A camera stands beside a robot's wrist, held to an upright post. Its lens is wider than its body, so it must stand off from the post; this part fills the space between.

Datum: the post's front face, on its centre line, at the height of the bracket on which it stands. The post is 30 mm wide and 88 mm high. The camera's flat back, 29 mm wide, is 13 mm in front of it and reaches from 49 to 91 mm up. Two M3 screws, one above the other at 55 and 78 mm, come through the post into the camera's threads. The lens, 17 mm in radius round an axis 27.5 mm from the post, begins at 35 mm and goes down from there. Between it and the camera's body is the lens mount, 14 mm in radius round the same axis.

Camera, plug and lens weigh 150 g and are swung about by the arm; the view must not shift. 1,000 a year.

The view stays put if camera, spacer and post are clamped as one stack over a wide area. A solid block does that better than two loose sleeves, which would each bear on a small ring.

It is 6061 flat bar of 30 x 15 mm, as 13 is no stock thickness, sawn to length, milled on both broad faces and drilled: 13 mm thick, 30 mm wide to match the post, and 43 mm high, from 45 to 88 mm. Its top is level with the post's. Its lower end reaches 4 mm below the camera's back, where it clears the lens mount by 0.5 mm, and stays 10 mm above the lens, so the focus and iris rings can be turned.

Two 3.4 mm holes, 23 mm apart, pass the screws straight through to the camera. The block needs no threads, and two screws hold all three pieces. 150 g is no load for it.

CAD program (CadQuery, mm):

```python
"""Camera block. x is measured from the axis of the robot's last joint, so the post's front face is at x = 69.5; z is the height above the bracket."""

import cadquery as cq

CLEAR = {3: 3.4}
CAMERA = dict(x=97, side=29, screws=(55, 78))  # x of the lens's axis; screws are heights above the bracket
POST = dict(x=61.5, thick=8, width=30, height=88, block_from=45)

BLOCK_X, CAMERA_BACK = POST["x"] + POST["thick"], CAMERA["x"] - CAMERA["side"] / 2

block = (
    cq.Workplane("XY", origin=(BLOCK_X, 0, POST["block_from"]))
    .box(CAMERA_BACK - BLOCK_X, POST["width"], POST["height"] - POST["block_from"], centered=(False, True, False))
    # camera screws
    .copyWorkplane(cq.Workplane("YZ", origin=(CAMERA_BACK, 0, 0)))
    .pushPoints([(0, z) for z in CAMERA["screws"]])
    .hole(CLEAR[3])
)

result = block
```
